Rail across the top of the open player bay in a TV cabinet.

- It joins the bay's two stiles and stiffens the top's front edge.
- Datum: middle of the bay, case front plane, floor. Sizes in mm.
- Stiles: pine, inner faces at ±231.5, 30 deep from the front plane.
- Trim board above: MDF, 15 thick, underside 529 high, reaching from 29 in front of the plane to 51 behind it. It is glued under the top.
- Players 170 high stand on a shelf whose upper face is 304 high, and must pass under this part.
- Load: 400 N down on the top's front edge at mid-bay.
- The rail and stiles go together first. The top is lowered on later and fixed from below with a screwdriver.
- Dry room, dark-walnut look, seen from the front and below.
- Quantity: 10,000 a year.

Stiffness picks the material. A rail 463 mm long, 30 deep and 25 high, carrying the whole 400 N by itself, bends 400 × 463³ / (48 × 9000 × 39,100) = 2.4 mm in pine. In MDF it would bend more than three times as much. The trim board and top share the load, so the real figure is lower.

I cut it from planed pine wrapped in walnut paper, with the grain along its length and the long edges rounded to 1 mm. It leaves 200 mm above the shelf.

Each end has two 6 mm dowel holes, 8 and 22 mm from the front, so the rail can't turn between the stiles. Two screws, 125 mm either side of the middle, go up into the trim. Their heads sit in counterbores 10 mm deep, so a 25 mm screw gets 10 mm of grip and stops short of the trim's upper face.

The model, in CadQuery:

```python
"""Upper rail.

Origin: middle of its length and depth, on its underside. That point is 15 behind
the case front plane and 504 above the floor. The front faces -Y, and z is up.
"""

import cadquery as cq

BOARD = 15  # MDF, over its walnut paper
EASE = 1  # radius on edges that a hand meets
BAY_W, STILE_W, STILE_D = 463, 25, 30  # the upper rail has the stiles' section
DOWEL_D, DOWEL_L = 6, 30
SPARE = 1  # at the floor of a dowel hole
BITE = 10
SCREWS = {"Trim screw": (3.5, 25)}
SINK_D = 8
CLEAR = 0.5
BAY_SCREW = 125  # x
STILE_DOWELS = (8, 22)  # from the rail's front face

rail = (
    cq.Workplane("XY")
    .box(BAY_W, STILE_D, STILE_W, centered=(True, True, False))
    .edges("|X")
    .fillet(EASE)
)

# Dowels into the bay stiles
for end in (">X", "<X"):
    rail = (
        rail.faces(end)
        .workplane(origin=(0, 0, STILE_W / 2))
        .pushPoints([(y - STILE_D / 2, 0) for y in STILE_DOWELS])
        .hole(DOWEL_D, SPARE + DOWEL_L - BITE)
    )

# Clearance holes for countersunk screws; a head that lies below the face gets a counterbore.
d = SCREWS["Trim screw"][0]
sink_z = STILE_W - BOARD - (SINK_D / 2 - d)
screws = [(-BAY_SCREW, 0), (BAY_SCREW, 0)]
rail = (
    rail.faces("<Z")
    .workplane(origin=(0, 0, 0))
    .pushPoints(screws)
    .hole(SINK_D, sink_z)
    .faces("<Z")
    .workplane(offset=-sink_z, origin=(0, 0, 0))
    .pushPoints(screws)
    .cskHole(d + CLEAR, SINK_D, 90)
)

result = rail
```
